The front idler of a rubber track has to move along the hull to tension the track, and then stay put. This part carries its axle.

Datum: the axle's centre in its normal setting, x toward the tail, y up.
1. The axle is of quenched and tempered 42CrMo4. Its inner end is 38 mm in diameter, stops 8 mm off the wall and is fixed here for good.
2. Four M10 bolts stand in the hull's wall at x 4 and 60, y ±40, with 20 mm washers.
3. Travel is 8 mm forward and 18 mm back.
4. An M8 screw pushes forward from the tail side at y 0, its axis 11 mm off the wall. The lug that holds it begins at x 118.
5. A stone can hit the idlers with 8 kN, 106 mm out from the wall.
6. It works in mud. Four a year are needed.

The knock gives 8000 × 0.106 = 848 N m. Taken by bolts 56 mm apart along the hull, that is about 7.6 kN each, which M10 bolts clamp easily. Clamped with about 28 kN each, the four also hold 4 × 28 × 0.15 = 17 kN by friction, so the part can be a plain plate with slots.

It is 15 mm S355, 125 x 120, laser-cut. The thickness lets the whole 8 mm point of the screw, from 7 to 15 mm off the wall, land on its end face. The slots are 11 wide and 26 between centres, which is the full travel. They are centred 5 mm forward of the bolts because the travel is uneven. The plate ends at x 95, so 5 mm remain to the lug when it is fully back.

The axle's hole is 38.4, for welding from both sides. The axle fills only the outer 7 mm of it, so the inner weld, a fillet of 6, lies in the 8 mm behind and stays clear of the wall. 42CrMo4 tends to crack when welded cold, so both pieces are first heated to about 250 °C, and cool slowly afterwards. The two are then plated together.

The part in CadQuery (millimetres):

```python
"""Idler slide. About the idler's axle. Its slots let the tension screw push it forward."""

import cadquery as cq

TENSION_TRAVEL = (-8, 18)
IDLER_SLIDE = dict(x=(-30, 95), h=120, t=15, corner=20, spigot=38, bolts=[(x, y) for x in (4, 60) for y in (-40, 40)])
CLEAR = {2.5: 2.9, 3: 3.4, 4: 4.5, 5: 5.5, 6: 6.6, 8: 9, 10: 11, 12: 13, 16: 17.5}

s = IDLER_SLIDE
slide = (
    cq.Workplane("XY", origin=(s["x"][0], 0, 0))
    .box(s["x"][1] - s["x"][0], s["h"], s["t"], centered=(False, True, False))
    .edges("|Z")
    .fillet(s["corner"])
    .faces(">Z")
    .workplane(origin=(0, 0, 0))
    .hole(s["spigot"] + 0.4)
    .pushPoints([(x - sum(TENSION_TRAVEL) / 2, y) for x, y in s["bolts"]])
    .slot2D(TENSION_TRAVEL[1] - TENSION_TRAVEL[0] + CLEAR[10], CLEAR[10])
    .cutThruAll()
)

result = slide
```
